- The see-through middle of an aquarium filter. It holds the sponge, and the owner must see when that is dirty.
- Datum: the seam with the collar below; up is positive. The seam with the lid is at +72.
- Collar: a round seat of 70.6 mm bore, narrowing downward by 0.55° a side. The chamber is joined to it for good.
- Sponge: 68.4 mm across, from −6.5 to +61.5. Its foot is 70.4 mm when free, and no water may pass round it.
- Lid: a skirt 69.7 mm across enters by 10.5 mm. Its two opposite lugs are 11.5 mm wide and 2.4 mm high, reach 35.9 mm radius, and sit at +64.6. It must lock in 25° and not open by itself.
- Load: 8 N hanging from the lid when lifted full of water.
- 150,000 a year.

To show the sponge, the chamber is clear SAN, injection moulded in polished steel. The core draws upward, so the bore opens by 0.55° toward the lid and the outside follows it, which keeps the wall near 2.5 mm.

Below the seam, a spigot 6.3 mm long enters the collar with 0.1 mm all round for cement. Its 67 mm bore squeezes the sponge's 70.4 mm foot and closes the way round it.

At the top, two grooves lead the lugs down to windows 11.9 × 2.8 mm. At the end of each groove a round rib stands 0.45 mm in the lug's way, and the lug drops behind it. The groove leaves about 1.3 mm of wall.

The windows' edges carry the weight: 8 N on two lugs, each with about 8 × 0.9 mm of contact, is near 0.6 MPa. Slides form the windows.

The part in CadQuery (millimetres):

```python
"""Sponge chamber."""

import math
import cadquery as cq

DRAFT = 0.55
SKIRT_DRAFT = 1
PLAY = 0.15
CEMENT = 0.1
CHAMBER_Z = 126.5
LID_Z = 198.5
SOCKET_WALL = 2.5
LUG_OUT = 0.9
TWIST = 25
DETENT_R = 2
DETENT_TURN = 10.2
LID_DETENT = 0.45
WINDOW_W, WINDOW_H, ENTRY = 11.9, 2.8, 23  # the entry groove's width in degrees
LID_LUG_Z = -7.4
CHAMBER_R = 37.5
CHAMBER_H = LID_Z - CHAMBER_Z
CHAMBER_BORE = CHAMBER_R - SOCKET_WALL
SEAT_R = 35.3
SEAT_BORE = 33.5
CHAMBER_LAP = 6.3


def lean(height, angle=DRAFT):
    """What a drafted wall leans over that height."""
    return height * math.tan(math.radians(angle))


def profile(*points):
    """A half section (radius, height) to revolve about Z."""
    return cq.Workplane("XZ").polyline(points).close()


def windows(z):
    return cq.Workplane("XY").box(WINDOW_W, 200, WINDOW_H).edges("|Y").fillet(0.6).translate((0, 0, z))


def entries(bore, rim, z, detent):
    """Two grooves from a socket's rim to its windows; the lug rides up a round rib at the end of each, its detent, and drops behind the window's edge."""
    end, floor, start = z + math.copysign(WINDOW_H / 2, z - rim), bore + LUG_OUT + PLAY, TWIST + ENTRY / 2
    slope = lean(abs(end - rim), SKIRT_DRAFT)
    rib = (
        profile((0, rim), (DETENT_R - slope, rim), (DETENT_R, end), (0, end))
        .revolve(360, (0, 0, 0), (0, 1, 0))
        .translate((bore + LUG_OUT - detent + DETENT_R, 0, 0))
        .rotate((0, 0, 0), (0, 0, 1), 90 - DETENT_TURN)
    )
    groove = (
        profile((bore - 0.5, rim), (floor + slope, rim), (floor, end), (bore - 0.5, end))
        .revolve(start - 9, (0, 0, 0), (0, 1, 0))
        .rotate((0, 0, 0), (0, 0, 1), 90 - start)
        .cut(rib)
    )
    return groove.union(groove.rotate((0, 0, 0), (0, 0, 1), 180))


lap, spigot = CHAMBER_LAP, SEAT_R - CEMENT
chamber = (
    profile((SEAT_BORE, -lap), (spigot - lean(lap), -lap), (spigot, 0), (CHAMBER_R - lean(CHAMBER_H), 0), (CHAMBER_R, CHAMBER_H),
            (CHAMBER_BORE, CHAMBER_H), (CHAMBER_BORE - lean(CHAMBER_H - 2), 2), (SEAT_BORE + lean(lap + 1), 1))
    .revolve(360, (0, 0, 0), (0, 1, 0))
    .cut(entries(CHAMBER_BORE, CHAMBER_H, CHAMBER_H + LID_LUG_Z, LID_DETENT))
    .cut(windows(CHAMBER_H + LID_LUG_Z))
)

result = chamber
```
